This small post joins a robot fish's stalk to its steel foot. All heights are from the top of the foot plate.

- Plate: 1.5 mm thick, with a 2 mm through hole. Magnets are glued under it, so nothing may stick out below.
- Stalk: a 1.2 mm carbon rod, upright on the hole's axis, its lower end at 2.2 mm.
- Above, the prongs of a circuit board grip the rod from 6.5 mm upwards and must stay free.
- Load: with the foot held, 1 N sideways on the fish, straight above the post, 22.5 mm up.
- It lives in fresh water at 26 °C and is painted together with the plate.
- Quantity: 10 a year.

A round post with a bore is a lathe part, and brass C360 cuts cleanly and solders to steel.

A spigot, 1.8 mm in diameter and 1.4 mm long, enters the plate with 0.1 mm all round for solder and ends 0.1 mm short of the underside. At its root, 1 N × 22.5 mm over 0.57 mm³ is 39 MPa, well within brass, and the 2.6 mm shoulder helps.

The bore is 1.25 mm, a close glue fit for the rod, and 4 mm deep. It is blind, so it sets the rod's height and leaves the spigot solid. A 0.12 mm lead-in helps the rod in.

The collar is 6.2 mm high, which leaves 0.3 mm under the prongs. Its top tapers to 1.9 mm, above a small bead of 2.85 mm.

The part in FreeCAD (millimetres):

```python
"""Collar."""

import FreeCAD as App
import Part
from FreeCAD import Vector

AXIS_HEIGHT = 27
FORK_ROOT = -10.3
MAGNET_HEIGHT = 3
PLATE_THICK = 1.5
COLLAR_D, COLLAR_HEIGHT, COLLAR_CONE, COLLAR_TOP_D = 2.6, 6.2, 1.3, 1.9
BEAD_D, BEAD_LAND, BEAD_RUN = 2.85, 0.2, 0.35
SPIGOT_D = 1.8
SPIGOT_LENGTH = 1.4
SPIGOT_CHAMFER = 0.2
STALK_HOLE, COLLAR_LEAD_IN = 1.25, 0.12
STALK_LENGTH = 10
PLATE_TOP = MAGNET_HEIGHT + PLATE_THICK
STALK_FOOT = AXIS_HEIGHT + FORK_ROOT - STALK_LENGTH

bead = COLLAR_HEIGHT - COLLAR_CONE
hole_floor = STALK_FOOT - PLATE_TOP

# Half section (radius, height), with the stalk hole and both chamfers
points = [
    (0, -SPIGOT_LENGTH),
    (SPIGOT_D / 2 - SPIGOT_CHAMFER, -SPIGOT_LENGTH),
    (SPIGOT_D / 2, -SPIGOT_LENGTH + SPIGOT_CHAMFER),
    (SPIGOT_D / 2, 0),
    (COLLAR_D / 2, 0),
    (COLLAR_D / 2, bead - BEAD_LAND - BEAD_RUN),
    (BEAD_D / 2, bead - BEAD_LAND),
    (BEAD_D / 2, bead),
    (COLLAR_TOP_D / 2, COLLAR_HEIGHT),
    (STALK_HOLE / 2 + COLLAR_LEAD_IN, COLLAR_HEIGHT),
    (STALK_HOLE / 2, COLLAR_HEIGHT - COLLAR_LEAD_IN),
    (STALK_HOLE / 2, hole_floor),
    (0, hole_floor),
]
profile = Part.makePolygon([Vector(r, 0, z) for r, z in points + points[:1]])
collar = Part.Face(profile).revolve(Vector(0, 0, 0), Vector(0, 0, 1), 360)

result = collar
Part.show(result)
```
